Five hydraulic cylinders move the hips, knees and waist of a walking robot. Each needs a rod between its piston and its rod eye.
- Guide: a 12.03 mm bore in an end wall 14 mm thick, with a seal and a wiper for a 12 mm rod.
- Piston: 12 mm long, tapped M10 right through. It travels 84 mm, from the end wall to the cap.
- In the two hip cylinders a collar adds 1.7 mm under the piston.
- Rod eye: tapped M10, 14.5 mm deep. Its face stays 1 mm outside the wall when the rod is fully drawn in.
- Locking: thread locker on both of the rod's threads; there is no nut or pin.
- Force: 10.3 kN pushing, 7.9 kN pulling, at up to 260 mm/s.
- The cylinder's two pins are at most 262 mm apart.
- In the robot, the rod stops at least 1.7 mm short of fully drawn in and 2 mm short of fully out.
- Oil at 21 MPa inside, smoke and dust outside.
- Ten a year.

The rod has to slide through a pressure seal and carry 10.3 kN without bending. I start from hardened, chromed 12 mm shaft, so the sealing surface is bought finished and only the ends are turned and threaded.

The length between shoulders follows from the cylinder: 14 + 84 + 1 = 99 mm. Each end has a 12 mm long M10 stub, the length of the piston. Both ends are alike, so the rod cannot go in the wrong way round.

A chamfer leads from each shoulder up to the 12 mm surface. One of them has to push the pressure seal open as the rod goes in, and at 45° and 0.5 mm long it could cut the lip. So both lie at 20° to the axis, which makes them 0.5 / tan 20° = 1.4 mm long. Their outer edge is rounded to a radius of 1 mm, and both are polished. With the rounding, each takes up 1.55 mm. Fully drawn in, the lower one would reach 0.55 mm under the wiper, and fully out, the upper one would lie under the pressure seal. The robot's stops keep the rod short of both: the lower shoulder stays 1 + 1.7 = 2.7 mm outside the wall, and the upper one 2 mm above the seal. That leaves 1.15 mm to the wiper and 0.45 mm to the seal.

A 2 mm relief beside each shoulder lets the piston and the eye seat square. It is the thinnest section, 8.05 mm across: 7,900 N / 51 mm² = 155 MPa in tension.

For buckling I treat the whole 262 mm between pins as bare rod: π² × 210,000 × 1,018 / 262² = 31 kN, three times the push.

The part in CadQuery (millimetres):

```python
"""Swing rod."""

import math
import cadquery as cq

PITCH = 1.5  # of the M10 threads

# hip pitch, knee and waist pitch: an eye at each end
ROD = 12
ROD_M = 10
ROOM = 84  # the piston's travel from wall to cap
PISTON = 12  # its length, and that of the rod's threads
STAND_OUT = 1  # of the rod's shoulder, fully drawn in

END_WALL = 14
ROD_LEAD, ROD_LEAD_ROUND = 20, 1  # a rod's lead-in for its pressure seal: degrees to the axis, and the radius of its outer edge
ROD_LENGTH = END_WALL + ROOM + STAND_OUT


def rod_profile():
    """From the lower thread, past the shoulder at z = 0, to the piston's thread; each thread has its relief."""
    m, relief = ROD_M, ROD_M - 1.3 * PITCH
    end = [(m - 2, -PISTON), (m, 1 - PISTON), (m, -2), (relief, -2), (relief, 0), (ROD - 1, 0), (ROD, 0.5 / math.tan(math.radians(ROD_LEAD)))]
    return end + [(d, ROD_LENGTH - z) for d, z in reversed(end)]


profile = rod_profile()
section = [(0, profile[0][1]), *profile, (0, profile[-1][1])]

result = (
    cq.Workplane("XZ")
    .polyline([(d / 2, z) for d, z in section])
    .close()
    .revolve(360, (0, 0), (0, 1))
    .edges(cq.selectors.RadiusNthSelector(-1))
    .fillet(ROD_LEAD_ROUND)  # where the lead-ins meet the sealing surface
)
```
